A 2 kg biped stands, steps and does push-ups on classroom floors. This is its foot, under the ankle servo's carrier.

Datum: a point on the foot's long middle line; forward is positive.

- Four M3 screws hold the carrier, at 9.9 mm behind and 0.1 mm ahead of the datum, 23.5 mm to each side.
- The carrier covers 23.9 mm behind to 13.1 mm ahead, and 29 mm to each side.
- The ankle's two arms swing 0.5 mm above the foot's top, one 25.5 to 27.5 mm ahead of the datum and one as far behind. Nothing may rise from the top there.
- The robot's middle plane is 44.1 mm inward. The other foot mirrors this one; keep at least 20 mm between them.
- Length at most 140 mm.
- The whole weight, 20 N, may come on the toe edge.
- Nothing may stand out of the sole.
- One shape for left and right; 600 a year.

Balance on one leg asks for a broad foot that reaches well inward. At 63 mm wide its inner edge is 12.6 mm from the robot's middle plane, and 25 mm stays free between the feet. It is 120 mm long, 53 mm behind the datum and 67 mm ahead, with 13 mm corner radii. It is symmetrical about its long line, so one shape fits both sides.

A flat plate of 2 mm 6061-T6 is enough. Six 16 mm holes take out about 6.5 g and keep clear of the carrier. The weakest section runs through the pair 24 mm ahead: 20 N × 43 mm / (31 × 2² / 6) = 42 MPa, against a yield near 240 MPa.

The outline is laser-cut. The four screw holes are drilled and countersunk to 6.4 mm from below, so the heads end just inside the sole. Black anodising finishes it.

The model, in CadQuery:

```python
"""Foot. The sole on z = 0, the toes toward +x."""

import cadquery as cq

T = 2  # sheet
HOLE = 3.2  # close clearance for M3
SPAN = 55  # over the ankle's two arms
FRONT_ROW, BACK_ROW = 24, 14  # the carrier's screw rows, from its rear edge
END_HOLES = 47  # pitch of the carrier's screws across the foot
FOOT_L, FOOT_W, FOOT_R = 120, 63, 13
HEEL = 53  # behind the datum, which is the origin
FOOT_HOLE, FOOT_HOLE_Y, FOOT_HOLE_X = 16, 13, (-34, 24, 49)
SINK_D = 6.4  # countersink in the sole for ISO 7046 M3
BEARING_W = 4
FLANGE_T = 0.9
SHIM_T = 0.5
WALL_FACE = -SPAN / 2 - FLANGE_T + BEARING_W + SHIM_T  # the carrier's rear edge, from the datum
WING_HOLES = [(s * END_HOLES / 2, y) for s in (-1, 1) for y in (BACK_ROW, FRONT_ROW)]
SOLE_HOLES = [(WALL_FACE + y, x) for x, y in WING_HOLES]

foot = (
    cq.Workplane("XY", origin=(FOOT_L / 2 - HEEL, 0, 0))
    .box(FOOT_L, FOOT_W, T, centered=(True, True, False))
    .edges("|Z")
    .fillet(FOOT_R)
    .faces("<Z")
    .workplane(origin=(0, 0, 0))
    .pushPoints([(x, s * FOOT_HOLE_Y) for x in FOOT_HOLE_X for s in (-1, 1)])
    .hole(FOOT_HOLE)
    .pushPoints(SOLE_HOLES)
    .cskHole(HOLE, SINK_D, 90)
)

result = foot
```
